Turning this knob frees or locks the tubes of three pumps by sliding a flat bar.
- Pivot: a post 4.2 mm in diameter, 14 mm high above the deck, closed by an M3 screw with a 5.6 mm head.
- Bar: 1.5 mm thick, lying on the deck, with a window 22.5 mm wide along its travel and 30 mm across: 17 mm from the pivot on the side away from the stop post, 13 mm on the other.
- Travel: 9 mm or more.
- Springs push the bar with 50 N when locked and 43 N after 1.5 mm; beyond that they hardly load it.
- Stop: a post 4.2 mm in diameter and 8 mm high, 23 mm from the pivot, square to the bar's travel.
- The knob must stay put at both ends without a catch.
- Torque: at most 0.4 N·m, by fingers, perhaps in wet gloves.
- Methanol and water splashes.
- Quantity: 1,000 a year.

An eccentric turns a finger grip's rotation into the bar's travel, and a dead centre can replace a catch. I make knob, eccentric and stops as one acetal moulding, because acetal slides well on a steel or aluminium edge.

The eccentric is 22 mm across, to fit the window, and offset 5 mm. Two lugs meet the stop post 200° apart, each 10° past a dead centre. The eccentric therefore moves 2 × 5 × cos 10° = 9.8 mm and the bar 9.3 mm, as the window has 0.5 mm of play, and when locked the springs press the lug onto its post.

The hardest point comes while locking, 1.5 mm before the locked end, where the lever is 3.6 mm. There the bar rubs on the eccentric 11 + 3.4 = 14.4 mm from the pivot, measured along the travel. With friction of 0.2 there and on the pivot's 2.1 mm radius, torque is 43 × (3.6 + 2.9 + 0.4) ≈ 300 N·mm, within the 400 allowed.

The grip is a bar 30 mm long and 12 mm high. The eccentric is cored from below to a 2.5 mm wall, so it doesn't sink. The pivot screw's head sits in a 7 mm well.

The model, in OpenSCAD:

```openscad
// Release knob.

$fn = 180;

DRAFT = 1;
POST_D = 4.2;
ARM_H = 13.6;
PIVOT_BORE = 4.4;
CAM_D = 22;
THROW = 5;
PAST_CENTRE = 10;
CAM_ANGLE = 270 - PAST_CENTRE;
UNLOCKED = 180 + 2 * PAST_CENTRE;
STOP_R = 23;
STOP_LUG = 7;
CORE_R = CAM_D / 2 - 2.5;
HUB_R = 4.7;
CORE_ROUND = 1;
eps = 0.01;

function lean(height, angle = DRAFT) = height * tan(angle);

// A rectangle from u[0] to u[1] and from v[0] to v[1].
module rect(u, v, radius) {
    offset(r = radius)
        translate([u[0] + radius, v[0] + radius])
            square([u[1] - u[0] - 2 * radius, v[1] - v[0] - 2 * radius]);
}

// A round boss that stands on z = 0 and narrows by taper.
module peg(d, height, taper = 0) {
    cylinder(h = height, r1 = d / 2, r2 = d / 2 - lean(height, taper));
}

// The crescent between the cam's wall and the hub, with the cam's centre on +x.
module coring(height) {
    // centres of the rounded horns, at [x, y] and [x, -y]
    to_hub = HUB_R + CORE_ROUND;
    to_cam = CORE_R - CORE_ROUND;
    x = (pow(to_hub, 2) + pow(THROW, 2) - pow(to_cam, 2)) / (2 * THROW);
    y = sqrt(pow(to_hub, 2) - x * x);

    difference() {
        translate([THROW, 0, 0])
            peg(2 * CORE_R, height, DRAFT);
        translate([0, 0, -eps])
            peg(2 * HUB_R, height + 2 * eps, -DRAFT);
        // sharp horns, beyond the ends of their rounding
        translate([0, 0, -eps])
            linear_extrude(height + 2 * eps)
                polygon([
                    [0, 0], [x, y], [2 * x - THROW, 2 * y],
                    [2 * x - THROW, -2 * y], [x, -y]
                ]);
    }
    for (side = [-1, 1])
        translate([x, side * y, 0])
            peg(2 * CORE_ROUND, height, DRAFT);
}

difference() {
    union() {
        translate([0, 0, 5])
            peg(32, 2.5, DRAFT);

        // two lugs meet the post, each just past a dead centre
        aside = asin((STOP_LUG + POST_D) / 2 / STOP_R);
        for (angle = [180 + aside, 180 - aside - UNLOCKED])
            translate([0, 0, 5])
                rotate([0, 0, angle])
                    linear_extrude(2.5)
                        rect([10, STOP_R + 3], [-STOP_LUG / 2, STOP_LUG / 2], 1);

        // cam
        rotate([0, 0, CAM_ANGLE])
            translate([THROW, 0, 5])
                mirror([0, 0, 1])
                    peg(CAM_D + 0.06, 5, 0.5);

        // grip
        translate([0, 0, 7.5]) {
            hull()
                for (side = [-1, 1])
                    translate([side * (30 - 3.5) / 2, 0, 0])
                        peg(3.5, 12, DRAFT);
            peg(11, 12, DRAFT);
        }
    }

    translate([0, 0, -eps])
        rotate([0, 0, CAM_ANGLE])
            coring(5 + eps);

    // pivot bore, wider at the top
    translate([0, 0, -eps])
        peg(PIVOT_BORE + 0.2, ARM_H + 2 * eps, 0.5);
    translate([0, 0, ARM_H])
        peg(7, 10, -DRAFT);
}
```
